Plates slide on bare plastic when our serving robot brakes at 1.3 m/s² or takes a 5° ramp. Each of its two trays needs a loose mat that staff can lift out and wash hot. That makes 6,000 a year.

The tray's flat floor is a rounded oval, 349 mm wide, reaching 175 mm rearward and 187 mm forward of its centre. Beyond that line the tray curves up to a 10 mm rim.

At the front, the tray wraps round the robot's column behind an upstand 9.5 mm high. The upstand's face toward the mat is half an oval: 97 mm to each side at 184 mm forward, and nearest the centre at 145 mm forward.

A load is up to 5 kg of crockery. The mat should catch drips, and it must lie flat without glue.

The braking and the ramp together ask for a friction of about 0.13 + 0.09 = 0.22. Silicone gives a soft, gripping surface and stands hot washing. Compression moulding suits a flat part of this size and needs only a simple tool.

The outline follows the flat floor to its edge, so the curved rim centres the mat and nothing has to be glued. At the column it stays about 0.8 mm clear of the upstand.

The floor is 2 mm thick, so the mat lies flat by its own weight. An edge about 3 mm wide rises 1.5 mm above it all round, which holds roughly 0.14 l before a spill reaches the tray, as long as the robot stands level. Braking tilts the liquid's surface by about 13 mm in every 100 mm, so most of a full puddle then runs over the edge onto the tray; only drips stay on the mat.

Thirteen wavy grooves, 3 mm wide and 0.6 mm deep, run across and give drips somewhere to go from under a plate. They leave 1.4 mm of rubber beneath, and they stop short of the raised edge.

The part in build123d (millimetres):

```python
"""Mat."""

import math
from build123d import *

X = Vector(1, 0, 0)
Z = Vector(0, 0, 1)
SIDES = (-1, 1)
WALL = 3
DRAFT = 1
BOSS_DRAFT = 0.6
COLUMN_Y = 184
COLUMN_ROWS = [(-2, 92, 24, 1.85, 34, 2.5), (0.05, 92, 24, 1.85, 34, 2.5), (0.3, 92, 17, 2.1, 33, 2.5), (0.55, 91, 10.5, 2.8, 29, 2.6),
               (0.75, 90, 9, 3.6, 20, 2.8), (1, 90, 8.5, 4, 13, 3)]
TRAY_PLAN = (191.5, 192, 204, 2.42, 2.5)
MAT_T, MAT_INSET = 2, 17
NOTCH_FLARE = 18
SEAL_GAP = 2


def bezier(poles, t):
    weights = ((1 - t) ** 3, 3 * t * (1 - t) ** 2, 3 * t * t * (1 - t), t ** 3)
    return tuple(sum(w * p[k] for w, p in zip(weights, poles)) for k in (0, 1))


def quarter(a, b, n, lean=0):
    """Poles of a quarter oval from (a, 0) to (0, b). n: 2 an ellipse, 4 nearly square. lean: draft at its widest point."""
    k = (8 * 2 ** (-1 / n) - 4) / 3
    return (a, 0), (a - math.tan(math.radians(lean)) * k * abs(b), k * b), (k * a, b), (0, b)


def arch(a, b, n, lean=0):
    """Half an oval from (a, 0) over (0, b) to (-a, 0)."""
    poles = quarter(a, b, n, lean)
    right = [bezier(poles, i / 8) for i in range(9)]
    dx, dy = (3 * (poles[1][k] - poles[0][k]) / 8 for k in (0, 1))
    return Edge.make_spline(right + [(-x, y) for x, y in right[-2::-1]], [(dx, dy), (dx, -dy)], parameters=list(range(17)), scale=False)


def oval(plan, inset, z):
    """plan: half width, rear and front length, rear and front fullness."""
    a, rear, front, n_rear, n_front = plan
    return Pos(0, 0, z) * Wire([arch(a - inset, front - inset, n_front), arch(inset - a, inset - rear, n_rear)])


def oval_body(plan, profile, ruled=True):
    return Solid.make_loft([oval(plan, inset, z) for inset, z in profile], ruled)


def steps(start, end, count):
    return [start + (end - start) * k / count for k in range(count + 1)]


def level(x, y, z):
    return Plane((x, y, z), x_dir=X, z_dir=Z)


def column_notch(z0, z1, gap, draft=BOSS_DRAFT):
    """The room to keep free round the column: gap round it at z1, and more by draft toward z0."""
    _, a, _, _, depth, n = COLUMN_ROWS[0]
    sections = []
    for z in (z0, z1):
        grow = gap + abs(z1 - z) * math.tan(math.radians(draft))
        mouth = [(-a - grow, 0), (-a - grow - NOTCH_FLARE, 80), (a + grow + NOTCH_FLARE, 80), (a + grow, 0)]
        sections.append(level(0, COLUMN_Y, z) * Wire([arch(a + grow, -depth - grow, n, DRAFT), *Wire.make_polygon(mouth, close=False).edges()]))
    return Solid.make_loft(sections, ruled=True)


gap = SEAL_GAP + WALL + 1
with BuildPart() as dish:
    add(oval_body(TRAY_PLAN, [(MAT_INSET + 3, MAT_T), (MAT_INSET + 2, MAT_T + 2)]))
    add(column_notch(-1, 5, gap + 2.5, 10), mode=Mode.SUBTRACT)
with BuildPart() as mat:
    add(oval_body(TRAY_PLAN, [(MAT_INSET, 0), (MAT_INSET - 0.5, MAT_T + 1.5)]))
    add([dish.part, column_notch(-1, 5, gap)], mode=Mode.SUBTRACT)
    with BuildSketch(Plane.XY.offset(MAT_T)):
        for k, y in enumerate(steps(-143, 121, 12)):
            half = (TRAY_PLAN[0] - 32) * (1 - abs(y / (TRAY_PLAN[1] - 24)) ** 2.4) ** (1 / 2.4)
            wave = [(x, y + 7 * (-1) ** k * math.cos(x * math.pi / 75)) for x in steps(-half, half, 14)]
            with BuildLine():
                near, far = (Spline([(x, v + s * 1.5) for x, v in wave]) for s in SIDES)
                Line(near @ 0, far @ 0)
                Line(near @ 1, far @ 1)
            make_face()
    extrude(amount=-0.6, mode=Mode.SUBTRACT)

result = mat.part
```
